One shaft carries a vacuum pump's impeller, its motor's rotor and a fan at 2,880 rpm. Positions are in mm from the front bearing's pump-side face, plus toward the fan.
- Impeller: bore 24 H7, −104.8 to −56.8, a 0.8 shim behind it; key 8 × 7 × 40; M10 × 25 bolt through 10.2 of washers.
- Mechanical seal, −56 to −22, and lip seal, −15 to −8: bore 28. Between them a rubber slinger, −18 to −16, bore 27, stretched on.
- Bearings: 6306 from 0 to 19, 6206 from 269 to 285, both bore 30. The 6306 needs a shoulder of at least 37, inside a cap of bore 41.
- Rotor core: bore 38 H7, 96 to 226, shrunk on.
- Rear lip seal: bore 28, 289 to 296.
- Fan: bore 22, 302 to 330; key 6 × 6 × 20.
- Torque 12.8 N m, 29 at peak. Impeller load at −95.3: 750 N sideways, 600 N toward the pump.
- Water wets the pump end.
- 3,000 a year.

Everything slides on from one end or the other, so diameters rise from both ends to a 42 mm collar that stops the rotor core. From the pump end they are 24, 28, 30 and 40 mm; from the fan end 22, 28, 30, 36 and 38. The 40 mm step is the 6306's shoulder and clears the cap by 0.5 mm all round.

Notches aside, the side load stresses the shaft most at the undercut 4.5 mm ahead of the front bearing, 27.4 mm across: 750 N × 91 mm gives 34 MPa. Undercuts have a 0.6 mm radius and let the wheel grind right up to each shoulder.

At peak torque the impeller key presses its hub with 2.4 kN over 96 mm², or 25 MPa.

Stainless 420 resists the water. The shaft is 439 mm long, turned between centres, with keyways milled and the seats for bearings, seals, rotor and impeller ground. Grooves take circlips at the front bearing and the fan.

CAD program (build123d, mm):

```python
"""Shaft. One piece from impeller to fan.

The solid's origin is on the axis at the pump end, 104 ahead of the front bearing's pump-side face.
Constants that end in _X count from the motor's front foot holes, 91 behind that face.
"""

import math
from build123d import *

FOOT_ALONG = 140
ROTOR_PRESS = 0.06
BEARING_PRESS = 0.01
PITCH = {4: 0.7, 5: 0.8, 6: 1.0, 8: 1.25, 10: 1.5}
DRILL_POINT = math.tan(math.radians(20)) / 2                      # of a 140 degree drill, in diameters
FRONT_BEARING = (30, 72, 19, 12.3, 8)                             # 6306-2Z: bore, outside, width, size and number of the balls
REAR_BEARING = (30, 62, 16, 9.5, 9)                               # 6206-2Z
IMPELLER_KEY, FAN_KEY = (8, 7, 40, 4), (6, 6, 20, 3.5)            # DIN 6885 A: wide, high, long, depth in the shaft
BEARING_CLIP, FAN_CLIP = (28.6, 1.5, 3.5), (21, 1.2, 2.8)         # DIN 471: groove diameter, thick, wide
FRAME_X, FRAME_L = FOOT_ALONG / 2, 214
CORE_L = 130
FRONT_X, REAR_X = FRAME_X - FRAME_L / 2, FRAME_X + FRAME_L / 2
SHIELD_L = 69
FRONT_SEAT = 54
REAR_SEAT = 19
WAVE_T = 2
FAN_X = 211
FAN_HUB_L = 28
CASING_L = 111
CASING_X = FRONT_X - SHIELD_L - CASING_L
CASING_SPIGOT_L = 12                                              # carries the chamber on into the cover; the port plate bears on its end, so no gasket sets the impeller's gap
PLATE_T = 10
PLATE_X = CASING_X - CASING_SPIGOT_L - PLATE_T
AXIAL_GAP = 0.2
IMPELLER_X = PLATE_X + PLATE_T + AXIAL_GAP
IMPELLER_W = 85
HUB_POCKET_L = 33
HUB_RECESS = 4
SHIM_T = 0.8
SHAFT_X = IMPELLER_X + HUB_POCKET_L + 0.8
SHOULDER_X = IMPELLER_X + IMPELLER_W - HUB_RECESS + SHIM_T
FRONT_BEARING_X = FRONT_X - FRONT_SEAT
REAR_BEARING_X = REAR_X + REAR_SEAT - WAVE_T - REAR_BEARING[2]
CORE_X = FRAME_X - CORE_L / 2
HUB_BORE, SEAL_D, JOURNAL_D, BODY_D, ROTOR_BORE, FAN_BORE = 24, 28, 30, 36, 38, 22
ABUTMENT_D = 40                                                   # behind the locating bearing: DIN 5418 asks 37 at least for a 6306
SHAFT_TAP_L, CENTRE_MOUTHS = 21, (11, 6.7)                        # DIN 332 centres
SHAFT_LEAD = 0.3                                                  # rise of a lead-in over 1 mm
UNDERCUT_L, UNDERCUT_DEEP, UNDERCUT_R = 2.5, 0.3, 0.6             # DIN 509 E
SHAFT_STEPS = (                                                   # diameter, up to x, whether it is ground
    (HUB_BORE - 0.02, SHOULDER_X, True),                          # impeller
    (SEAL_D, FRONT_BEARING_X - 4.5, True),                        # mechanical seal, slinger and lip seal
    (JOURNAL_D + BEARING_PRESS, FRONT_BEARING_X + FRONT_BEARING[2], True),
    (ABUTMENT_D, CORE_X - 10, False),
    (ROTOR_BORE + 4, CORE_X, False),                              # collar
    (ROTOR_BORE + ROTOR_PRESS, CORE_X + CORE_L + 2, True),
    (BODY_D, REAR_BEARING_X, False),
    (JOURNAL_D + BEARING_PRESS, REAR_BEARING_X + REAR_BEARING[2] + 1, True),
    (SEAL_D, FAN_X, True),                                        # lip seal
    (FAN_BORE - 0.04, FAN_X + FAN_HUB_L + 5, False))
COLLAR_STEP, SHAFT_L = 4, SHAFT_STEPS[-1][1] - SHAFT_X
IMPELLER_KEY_X, FAN_KEY_X = SHOULDER_X - 24, FAN_X + FAN_HUB_L / 2
KEYWAYS = ((IMPELLER_KEY_X - SHAFT_X, HUB_BORE, IMPELLER_KEY), (FAN_KEY_X - SHAFT_X, FAN_BORE, FAN_KEY))
CLIP_PLAY = 0.1
CLIP_GROOVES = [(x - SHAFT_X, x - SHAFT_X + way * (clip[1] + CLIP_PLAY), clip[0] / 2)   # from, to, radius
                for x, way, clip in ((FRONT_BEARING_X, -1, BEARING_CLIP), (FAN_X + FAN_HUB_L, 1, FAN_CLIP))]
AFT = (1, 0, 0)
UP = (0, 0, 1)


def level(z):
    return Plane.XY.offset(z)


def outline(points, plane=Plane.XY):
    """A face through corners (u, v) or (u, v, radius)."""
    if sum(a[0] * b[1] - a[1] * b[0] for a, b in zip(points, [*points[1:], points[0]])) < 0:
        points = points[::-1]
    with BuildSketch(plane) as face:
        Polygon(*[p[:2] for p in points], align=None)
        for p in points:
            if len(p) > 2:
                fillet(face.vertices().sort_by_distance((*p[:2], 0))[0], p[2])
    return face.sketch


def turn_x(points, at=(0, 0), mode=Mode.ADD):
    """Revolves corners (x, r) about the line along x through y, z."""
    revolve(outline(points, Plane((0, *at), x_dir=AFT, z_dir=UP)), Axis((0, *at), AFT), mode=mode)


def bore(at, along, d, depth, point=False):
    """A hole from a face, flat-bottomed or ending in the drill's point."""
    mouth = Plane(at, z_dir=along)
    section = outline([(0, 0), (d / 2, 0), (d / 2, depth), (0, depth + DRILL_POINT * d * point)], Plane(at, x_dir=mouth.x_dir, z_dir=-mouth.y_dir))
    revolve(section, Axis(at, along), mode=Mode.SUBTRACT)


def tap_drill(d):
    return round(d - PITCH[d], 1)


def tap(at, along, d, depth):
    """A blind metric thread, drilled three pitches deeper."""
    bore(at, along, d, depth)
    bore(at, along, tap_drill(d), depth + 3 * PITCH[d], point=True)


def to_axis(profile):
    return [(profile[0][0], 0), *profile, (profile[-1][0], 0)]


def shaft_side(way, stock=0, undercuts=True):
    """Corners (x, r) from the pump end (way 1) or the fan end (-1) up to the collar: each step has a lead-in, and an undercut at its shoulder."""
    ends = [0, *(end - SHAFT_X for _, end, _ in SHAFT_STEPS)]
    points = []
    for k in range(0 if way > 0 else len(SHAFT_STEPS) - 1, COLLAR_STEP + way, way):
        d, _, ground = SHAFT_STEPS[k]
        (start, shoulder), r, root = ends[k:k + 2][::way], d / 2 + stock * ground, d / 2 - UNDERCUT_DEEP
        points += [(start, d / 2 - SHAFT_LEAD), (start + way * (1 + (r - d / 2) / SHAFT_LEAD), r)]
        if k != COLLAR_STEP:
            run_out = shoulder - way * UNDERCUT_L
            points += [(run_out, r), (run_out + way * 1.2, root), (shoulder, root, UNDERCUT_R)] if undercuts else [(shoulder, r)]
    return points


with BuildPart() as shaft:
    turn_x(to_axis(shaft_side(1) + shaft_side(-1)[::-1]))
    for start, end, r in CLIP_GROOVES:
        turn_x([(start, r), (end, r), (end, 2 * r), (start, 2 * r)], mode=Mode.SUBTRACT)
    for x, d, (wide, high, long, depth) in KEYWAYS:
        with BuildSketch(level(d / 2 - depth)):
            with Locations((x, 0)):
                SlotOverall(long, wide)
        extrude(amount=high, mode=Mode.SUBTRACT)
    tap((0, 0, 0), AFT, 10, SHAFT_TAP_L)
    for x, way, mouth in zip((0, SHAFT_L), (1, -1), CENTRE_MOUTHS):
        turn_x([(x, 0), (x, mouth / 2), (x + way * mouth / 2 / math.tan(math.radians(30)), 0)], mode=Mode.SUBTRACT)

result = shaft.part
```
